An installer removes this cover to wire one side of a screened 1U patch panel, then refits it. Sizes are in mm: y from the panel's face, z outward from its mid-height, x from its centre.

- In front, a fixed flange ends at y 13, with its underside at z 20.3 and its outside at z 21.825. The cover must tuck under it and lie flush. Below the flange, 12 earthed springs on the jacks' shields rise forward to z 19.7 at y 11.2; the cover's edge must press them down.
- Side walls stand between x 222.8 and 224.3, with their tops at z 20.8, back to y 73. An M3 countersunk screw comes through each at y 38.7, z 14.5.
- The rear shelf is at z 8. Over it leave 24 cables of up to 7.5, at 18.5 pitch in three groups of eight, centred on x 0 and ±149, and an earth lead at x 74.5 with a lug 5.5 high.
- Wiring blocks inside reach z 18.1, and cable clamps z 18.8 between y 62 and 72.
- It closes the screen and touches earthed metal. Dry indoor air.
- Two per panel: 40,000 a year.

The cover can be thinner than the parts that carry load, so it is 1.0 mm DC01 steel, nickel plated for contact.

Its front edge steps down 1.62 and runs 2.9 under the flange, with 0.1 clearance. The edge's underside is at z 19.2, 0.5 below the free springs' tips, so they press it up against the flange and close the screen there. That edge needs no screws: the cover slides in from behind and is held by one screw at each side. The screws enter clinch nuts in two tabs bent down inside the walls. A notch at each end of a tab frees its bend.

The rear skirt reaches down to the shelf. Its openings are 8.5 wide and 8.5 high, so a 7.5 cable passes and 10 mm teeth remain between most cables to touch the shelf.

A flat sheet 448.6 wide would be limp, so two ribs, 414 long and 8 wide, are sunk 1.5 deep. They clear the wiring blocks by 1.2. Their 45 degree walls let one press die form them together with the lip, skirt and tabs.

CAD program (FreeCAD, mm):

```python
"""Cover."""

import math

import FreeCAD as App
import Part
from FreeCAD import Vector

HEIGHT = 43.65
T = 1.52
BODY = 448.6  # over flanges, walls and covers
MID = HEIGHT / 2
PORT_PITCH = 18.5
GROUP_PITCH = 149
GROUP_X = [-GROUP_PITCH, 0, GROUP_PITCH]
PORT_X = [(i - 3.5) * PORT_PITCH for i in range(8)]
PLAY = 0.1
SHEET_PLAY = 0.3
SHIELD_T = 0.2
IDC_Y = (30, 47)
DEPTH, COVER_T, COVER_R = 74, 1, 0.8
LIP_Y, LIP_END, LIP_DROP, JOGGLE_Y, JOGGLE = 10.1, 18, T + PLAY, 14, 30  # the front edge steps down and runs on under the flange
RIB_L, RIB_W, RIB_DEEP, RIB_R, RIB_Y = 414, 8, 1.5, 1.2, (28.5, 52.5)
SIDE_TAB_Y, NOTCH_L = (31, 50), 4.5  # a notch on each side of the tab
NOTCH_DEEP = 4  # past the tab's bend
SIDE_TAB_Z, COVER_SCREW_Z, NUT_HOLE = 9.6, 14.5, 4.2
GATE, LEAD_GATE = 8.5, 7  # the rear skirt's openings for the cables and the earth lead
SIDE_TAB_MID = sum(SIDE_TAB_Y) / 2
COVER_SCREW_Y = SHIELD_T + sum(IDC_Y) / 2  # between the ranks of blocks, where no wire's cut end faces the screw's tip
INNER = BODY / 2 - T  # inside of a side wall
WALL_TOP = MID - COVER_T
SHELF_Z = 8
EARTH_X = GROUP_PITCH / 2
ALL_PORT_X = [g + x for g in GROUP_X for x in PORT_X]


def slope(degrees):
    return math.tan(math.radians(degrees))


def near(shape, x, y, z):
    """Selects the edge whose middle is at a point."""
    point = Vector(x, y, z)
    return min(shape.Edges, key=lambda e: e.CenterOfMass.distanceToPoint(point))


SIDE_TAB_X = INNER - SHEET_PLAY / 2
JOGGLE_END = JOGGLE_Y + LIP_DROP / slope(JOGGLE)
MITRE = COVER_T / 2 * slope(JOGGLE / 2)  # shift of the joggle's corners from the sheet's middle line

# lip, top and rear skirt
profile = [
    (LIP_Y, MID - LIP_DROP),
    (JOGGLE_Y - MITRE, MID - LIP_DROP),
    (JOGGLE_END - MITRE, MID),
    (DEPTH, MID),
    (DEPTH, SHELF_Z),
    (DEPTH - COVER_T, SHELF_Z),
    (DEPTH - COVER_T, WALL_TOP),
    (JOGGLE_END + MITRE, WALL_TOP),
    (JOGGLE_Y + MITRE, WALL_TOP - LIP_DROP),
    (LIP_Y, WALL_TOP - LIP_DROP),
]
outline = Part.makePolygon([Vector(-BODY / 2, y, z) for y, z in profile + profile[:1]])
cover = Part.Face(outline).extrude(Vector(BODY, 0, 0))
cover = cover.makeFillet(COVER_R, [
    near(cover, 0, JOGGLE_Y - MITRE, MID - LIP_DROP),
    near(cover, 0, JOGGLE_END + MITRE, WALL_TOP),
    near(cover, 0, DEPTH - COVER_T, WALL_TOP),
])
cover = cover.makeFillet(COVER_R + COVER_T, [
    near(cover, 0, JOGGLE_Y + MITRE, WALL_TOP - LIP_DROP),
    near(cover, 0, JOGGLE_END - MITRE, MID),
    near(cover, 0, DEPTH, MID),
])


def notch(x, y, length, width):
    """A cutter with rounded corners, centred on x and y."""
    deep = COVER_T + LIP_DROP
    box = Part.makeBox(length, width, deep, Vector(x - length / 2, y - width / 2, MID - deep))
    return box.makeFillet(COVER_R, [e for e in box.Edges if e.BoundBox.ZLength > deep / 2])


notches = []
for x in (-BODY / 2, BODY / 2):
    notches.append(notch(x, SIDE_TAB_MID, 2 * NOTCH_DEEP, SIDE_TAB_Y[1] - SIDE_TAB_Y[0] + 2 * NOTCH_L))
    notches.append(notch(x, 0, 2 * (T + SHEET_PLAY), 2 * LIP_END))  # the lip goes between the walls
cover = cover.cut(notches)


def cable_gate(x):
    """A round-topped opening through the rear skirt."""
    r = GATE / 2
    left, right = Vector(x - r, DEPTH, SHELF_Z + r), Vector(x + r, DEPTH, SHELF_Z + r)
    arch = Part.Arc(right, Vector(x, DEPTH, SHELF_Z + GATE), left).toShape()
    sides = Part.makePolygon([
        left,
        Vector(x - r, DEPTH, SHELF_Z - r),
        Vector(x + r, DEPTH, SHELF_Z - r),
        right,
    ])
    return Part.Face(Part.Wire([arch] + sides.Edges)).extrude(Vector(0, -COVER_T, 0))


# the teeth between the cables stand on the shelf
cable_gates = [cable_gate(x) for x in ALL_PORT_X]
lead_gate = Part.makeBox(
    PORT_PITCH, COVER_T, 2 * LEAD_GATE,
    Vector(EARTH_X - PORT_PITCH / 2, DEPTH - COVER_T, SHELF_Z - LEAD_GATE),
)
cover = cover.cut(cable_gates).cut(lead_gate)

profile = [
    (BODY / 2 - NOTCH_DEEP, MID),
    (SIDE_TAB_X, MID),
    (SIDE_TAB_X, SIDE_TAB_Z),
    (SIDE_TAB_X - COVER_T, SIDE_TAB_Z),
    (SIDE_TAB_X - COVER_T, WALL_TOP),
    (BODY / 2 - NOTCH_DEEP, WALL_TOP),
]
outline = Part.makePolygon([Vector(x, SIDE_TAB_Y[0], z) for x, z in profile + profile[:1]])
side_tab = Part.Face(outline).extrude(Vector(0, SIDE_TAB_Y[1] - SIDE_TAB_Y[0], 0))
side_tab = side_tab.makeFillet(COVER_R, [near(side_tab, SIDE_TAB_X - COVER_T, SIDE_TAB_MID, WALL_TOP)])
side_tab = side_tab.makeFillet(COVER_R + COVER_T, [near(side_tab, SIDE_TAB_X, SIDE_TAB_MID, MID)])
cover = cover.fuse([side_tab, side_tab.mirror(Vector(0, 0, 0), Vector(1, 0, 0))]).removeSplitter()


def rib_solids(z, wider):
    """The ribs' tapered bodies, from z down."""
    r = (RIB_W + wider) / 2
    low_r, low_z = r - RIB_DEEP, z - RIB_DEEP  # the flanks slope at 45 degrees
    end = (RIB_L - RIB_W) / 2
    up = Vector(0, 0, 1)
    ribs = []
    for y in RIB_Y:
        section = Part.makePolygon([
            Vector(-end, y - r, z),
            Vector(-end, y + r, z),
            Vector(-end, y + low_r, low_z),
            Vector(-end, y - low_r, low_z),
            Vector(-end, y - r, z),
        ])
        middle = Part.Face(section).extrude(Vector(2 * end, 0, 0))
        ends = []
        for x, angle in ((end, -90), (-end, 90)):
            base = Vector(x, y, low_z)
            half_cone = Part.makeCone(low_r, r, RIB_DEEP, base, up, 180)
            ends.append(half_cone.rotated(base, up, angle))
        ribs.append(middle.multiFuse(ends).removeSplitter())
    return ribs


def rims(shape, level):
    """Selects the ribs' edges at a level."""
    edges = []
    for edge in shape.Edges:
        c = edge.CenterOfMass
        if (
            abs(c.x) < RIB_L / 2 + 2
            and RIB_Y[0] - RIB_W < c.y < RIB_Y[1] + RIB_W
            and abs(c.z - level) < 0.01
        ):
            edges.append(edge)
    return edges


# sunk ribs: the underside, then the groove
inner, outer = RIB_R, RIB_R + COVER_T
cover = cover.fuse(rib_solids(WALL_TOP, 2 * COVER_T * slope(45 / 2))).removeSplitter()
cover = cover.makeFillet(outer, rims(cover, WALL_TOP - RIB_DEEP))
cover = cover.makeFillet(inner, rims(cover, WALL_TOP))
cover = cover.cut(rib_solids(MID, 0))
cover = cover.makeFillet(inner, rims(cover, MID - RIB_DEEP))
cover = cover.makeFillet(outer, rims(cover, MID))

nut_holes = Part.makeCylinder(
    NUT_HOLE / 2, BODY, Vector(-BODY / 2, COVER_SCREW_Y, COVER_SCREW_Z), Vector(1, 0, 0)
)
cover = cover.cut(nut_holes)

result = cover
Part.show(result)
```
